- One of two arms that swing a robot's camera up and down.
- Datum: the tilt axis; y outward from the middle of the servo.
- Servo disc: face at y 20.75, 22 mm across, 2.8 mm thick. Eight M2 threads on a 16 mm circle; an 8 mm pilot stands 2 mm proud.
- Fixed screw heads beside the servo reach y 22.25, about 20 mm from the axis, and the arm sweeps past them.
- Camera holder: side face at y 23, 18 mm high, its front face 65 mm from the axis. Two 2.2 mm thread-forming screws go in 52 and 60 mm from the axis.
- Load: 0.2 kg payload 81 mm from the axis; 2.75 N m if the servo stalls against an obstacle.
- 4 a year.

The arm has to sit close to the servo at its disc, yet pass the fixed screw heads. So it is a flat bar from y 23 to 27 with a round boss, 2.25 mm high, that reaches in to the disc. The bar then clears the heads by 0.75 mm.

Printed ABS does the job, laid flat on the outer face so that the layers run along the arm. It tapers from 25 mm high at the root to 18 mm at the holder. If the servo stalls with the holder blocked, the bar beside the boss sees at most 2750 / (4 × 25² / 6) = 6.6 MPa.

The disc's screws sink 3.6 mm, which leaves 2.65 mm under their heads. An M2 × 5 screw then enters the disc by 2.35 mm and stops before its back. A bore 8.2 mm wide centres the arm on the pilot. The holder's two screws sink 2 mm.

All ten counterbores open toward the print bed, so their floors print overhead, and plain floors would sag under the screws' heads. So each floor is stepped in two layers of 0.2 mm, a slot and then a square, which let it print as short bridges.

The part in FreeCAD (millimetres):

```python
"""Camera arm. z runs along the tilt axis and is the brief's y; the arm reaches toward -x."""

import math
import FreeCAD as App
import Part
from FreeCAD import Vector

PLAY = 0.3  # round a bought part in a printed pocket
LEAD = 0.5  # lead-in chamfer
LAYER = 0.2  # of the printed pieces
CLEAR = {2: 2.4, 2.2: 2.6, 2.5: 2.9, 2.9: 3.4, 3: 3.4}  # clearance holes
HEAD_ROOM = {2: 4.4, 2.2: 4.8, 2.5: 5.1, 2.9: 6.2, 3: 6.2}  # counterbores


class SMALL:
    disc = 22
    face = 20.75
    circle = 16
    screw = 2
    pilot = 8


PILOT_H = 2
ARM_IN, ARM_OUT, ARM_LENGTH, ARM_ROOT, ARM_TIP, ARM_SEAT = 23, 27, 66, 12.5, 9, 23.4
WEB_X = 1 - ARM_LENGTH
BAR_SCREWS = (-5, -13)
Z = Vector(0, 0, 1)


def holes(points, out, d, depth, lead=0):
    """Holes that enter a face which looks along out, with a lead-in."""
    tools = []
    for p in points:
        tools.append(Part.makeCylinder(d / 2, depth, p, -out))
        if lead:
            tools.append(Part.makeCone(d / 2 + lead, d / 2, lead, p, -out))
    return tools


def screw_holes(points, size, sunk, depth):
    """Clearance holes with a counterbore for the head, down from the points.

    A slot and a square, one layer each, let the counterbore's floor print overhead.
    """
    d, room = CLEAR[size], HEAD_ROOM[size]
    tools = holes(points, Z, d, depth) + holes(points, Z, room, sunk)
    slot, square = math.sqrt(room ** 2 - d ** 2) - 0.1, d + 0.1
    for p in points:
        for length, height in ((slot, LAYER), (square, 2 * LAYER)):
            corner = p - Vector(length / 2, square / 2, sunk + height)
            tools.append(Part.makeBox(length, square, height, corner))
    return tools


def mirrored(half):
    """An outline from its upper half."""
    return [*half, *[(u, -v) for u, v in reversed(half)]]


def circle_of(radius, count, start=0):
    turns = [math.radians(start + 360 * k / count) for k in range(count)]
    return [(radius * math.cos(t), radius * math.sin(t)) for t in turns]


def at_z(points, z):
    return [Vector(x, y, z) for x, y in points]


def disc_screws(servo, count=8):
    """An output disc takes all eight screws, an idler every second one."""
    return circle_of(servo.circle / 2, count, 45)


outline = at_z(mirrored([(ARM_ROOT, ARM_ROOT - 4), (ARM_ROOT - 4, ARM_ROOT), (-ARM_ROOT, ARM_ROOT), (-ARM_LENGTH, ARM_TIP)]), ARM_IN)
arm = Part.Face(Part.makePolygon(outline + outline[:1])).extrude(Z * (ARM_OUT - ARM_IN))
arm = arm.fuse(Part.makeCylinder((SMALL.disc + 1) / 2, ARM_IN - SMALL.face, Vector(0, 0, SMALL.face))).removeSplitter()

tools = holes([Vector(0, 0, SMALL.face)], -Z, SMALL.pilot + 0.2, PILOT_H + PLAY, LEAD)
tools += screw_holes(at_z(disc_screws(SMALL), ARM_OUT), SMALL.screw, ARM_OUT - ARM_SEAT, ARM_OUT - SMALL.face)
tools += screw_holes([Vector(WEB_X - z, 0, ARM_OUT) for z in BAR_SCREWS], 2.2, 2, ARM_OUT - ARM_IN)
for tool in tools:
    arm = arm.cut(tool)

result = arm.removeSplitter()
Part.show(result)
```
